A steel workbench frame needs its working surface. Measure from the middle of the frame's front edge, in the plane of its upper side, which is 805 mm above the floor.

- The frame is 595 mm wide and 540 mm deep. Flanges 1.5 mm thick reach another 38 mm out on each side.
- Screws, 5 x 30 mm, come up through the flanges at 325 mm left and right, and 74, 214, 326 and 466 mm back. The two middle ones on each side sit in 7 mm holes, the outer ones in slots 15 mm long, front to back.
- Neighbouring benches are 840 mm high, within 10 mm.
- Surface: at least 0.4 m², in a bay 800 x 800 mm.
- At least 40 mm of the front edge is free underneath for clamps.
- It carries 300 kg spread evenly, takes hammering, doesn't mark workpieces and can be sanded.
- Humidity changes over the year.
- 2,000 a year.

The surface has to be kind to workpieces and renewable, which points to solid wood. I use beech, 700 x 700 x 35 mm, cut from a glued panel of staves. At 35 mm it lines up with the neighbours.

The staves run side to side, across the gap between the legs. Under 300 kg the bending stress is about 1.5 N/mm², so strength is no issue. The panel then swells front to back, the direction in which the frame's slots give way.

The top stands 52 mm past the frame's front for clamps and 52.5 mm past each side, which covers the flanges. Eight pilot holes of 3.5 mm, 0.7 of the screw, are 30 mm deep. The screws enter 28.5 mm, so they don't bottom, and 5 mm of wood stays above the holes.

The panel is sawn oversize, then trimmed, eased by 1.5 mm and drilled on the router, so that edges and holes agree. Oil finishes it and can be renewed after sanding.

CAD program (OpenSCAD, mm):

```openscad
// Worktop. Cut as a whole from a glued panel of finger-jointed beech staves, which run along x. Origin in the middle of the underside.

$fn = 96;
eps = 0.01;

TOP_T = 35;
CAB_W = 525;
DEPTH = 540;
POST_W = 35;
TOP_W = 700;
TOP_D = 700;
OVERHANG = 52;
EASE = 1.5;
CORNER = 3;
TOP_Y = TOP_D / 2 - OVERHANG;
// screws, from a leg's outer face and from its middle
SCREW_OUT = 27.5;
FIXED_Y = 56;
SLOTTED_Y = 196;
SCREWS = [
    for (s = [-1, 1], y = [-SLOTTED_Y, -FIXED_Y, FIXED_Y, SLOTTED_Y])
        [s * (CAB_W / 2 + POST_W + SCREW_OUT), DEPTH / 2 + y]
];
PILOT_D = 3.5;
PILOT_L = 30;

module top() {
    hull()
        for (x = [-1, 1], y = [-1, 1])
            translate([x * (TOP_W / 2 - CORNER), y * (TOP_D / 2 - CORNER), 0]) {
                cylinder(h = TOP_T, r = CORNER - EASE);
                translate([0, 0, EASE])
                    cylinder(h = TOP_T - 2 * EASE, r = CORNER);
            }
}

module pilots() {
    for (p = SCREWS)
        translate([p[0], p[1] - TOP_Y, -eps])
            cylinder(h = PILOT_L + eps, d = PILOT_D);
}

difference() {
    top();
    pilots();
}
```
